1,000 a year, two per gripper: a cover for the open end of an aluminium vacuum chamber that carries suction cups.

Measure from the centre of the chamber's end face. The chamber is 126 mm wide and 48 high outside, with 2 mm corner radii. The hollow inside is 105 × 33 mm, its middle 0.5 mm above the centre. M4 threads lie 57 mm to either side and 18 mm above and below. A flat rubber gasket, 1 mm thick, covers the walls and is squeezed to 0.8 mm.

The cover also gives four ways into the chamber, for M8 plugs 6 mm long. They lie at mid-height, 20 and 43 mm to either side. The plugs must not stand proud on either face.

Working vacuum is 25 kPa. The cover moves with the robot's wrist, so keep it light, and it may not stick out past the chamber's sides.

The shape is flat and small, so it is laser cut from 6061 sheet, then drilled and tapped. Aluminium keeps the gripper light.

The M8 plugs settle the thickness. They are 6 mm long and must not stand proud, so a 6 mm plate gives them thread over their whole length and lets both faces be flush.

Strength is not the question: 25 kPa on 105 × 33 mm pulls the plate in with only 87 N. Stiffness matters more, since the screws are 114 mm apart along the long edges and the plate must keep the gasket pressed between them.

The outline repeats the chamber's 126 × 48 mm with 2 mm corners, so no edge catches on a carton. The four screw holes are 4.5 mm. The ports all open into the hollow: the outer ones end 47 mm from the middle, inside its 52.5.

The part in FreeCAD (millimetres):

```python
"""Port end plate."""

import FreeCAD as App
import Part
from FreeCAD import Vector

CLEAR = {2.5: 2.9, 3: 3.4, 4: 4.5, 5: 5.5, 6: 6.6, 8: 9, 10: 11, 12: 13.5}
CARRIER_W = 126
CARRIER_H = 48
END_PLATE_T, END_SCREWS, END_PORTS = 6, (114, 36), (-43, -20, 20, 43)


def corners(length, width):
    return [(i * length / 2, j * width / 2) for i in (-1, 1) for j in (-1, 1)]


def drilled(shape, places, d, depth):
    return shape.cut([Part.makeCylinder(d / 2, depth, Vector(x, y, 0)) for x, y in places])


def make_plate(length, width, t, corner, holes=(), d=0):
    plate = Part.makeBox(length, width, t, Vector(-length / 2, -width / 2, 0))
    upright = [e for e in plate.Edges if abs(e.CenterOfMass.z - t / 2) < 1e-6]
    plate = plate.makeFillet(corner, upright)
    if holes:
        plate = drilled(plate, holes, d, t)
    return plate


def make_inner_end_plate():
    return make_plate(CARRIER_W, CARRIER_H, END_PLATE_T, 2, corners(*END_SCREWS), CLEAR[4])


plate = make_inner_end_plate()
plate = drilled(plate, [(y, 0) for y in END_PORTS], 8, END_PLATE_T)

result = plate
Part.show(result)
```
